A companion puppy finds a voice with a microphone on each side of its head, and the gears in the same skull must not drown it. Each capsule, 6 mm in diameter and 2.9 mm thick with its felt, has its sound face outward and two solder pads with leads on its back; it needs a holder that fits a blind round seat in the rigid skull, 4.2 mm deep, 7.85 mm wide at its floor and 7.94 mm at its mouth, with a 5 mm sound hole through the middle of the floor. The holder goes in by hand from inside the skull and must stay put without glue; 200,000 a year.

Gear noise travels through the skull wall, so the capsule should touch only something soft. Silicone is soft and grips without glue. The piece is a simple cup, pressed in a mould that opens along its axis.

Outside it is 8 mm in diameter and 4.2 mm long, so it fills the seat and is squeezed by 0.06 to 0.15 mm. The pocket is 5.7 mm wide, 5% under the capsule, which stretches the wall and holds the capsule. About 1 mm of rubber then lies all round.

The pocket is 3 mm deep, enough for the capsule and its felt. That leaves a 1.2 mm shoulder between the capsule and the skull's floor, with a 4 mm hole for the sound. The back is open, so the leads come straight out and the capsule can be pushed in after soldering.

CAD program (CadQuery, mm):

```python
"""Microphone boot."""

import cadquery as cq

MIC_D = 6
MIC_H = 2.7
BOOT = (8, 4.2)

boot = (
    cq.Workplane("XY")
    .circle(BOOT[0] / 2)
    .circle(4 / 2)
    .extrude(BOOT[1])
    .cut(cq.Workplane("XY").circle(0.95 * MIC_D / 2).extrude(MIC_H + 0.3))
)

result = boot
```
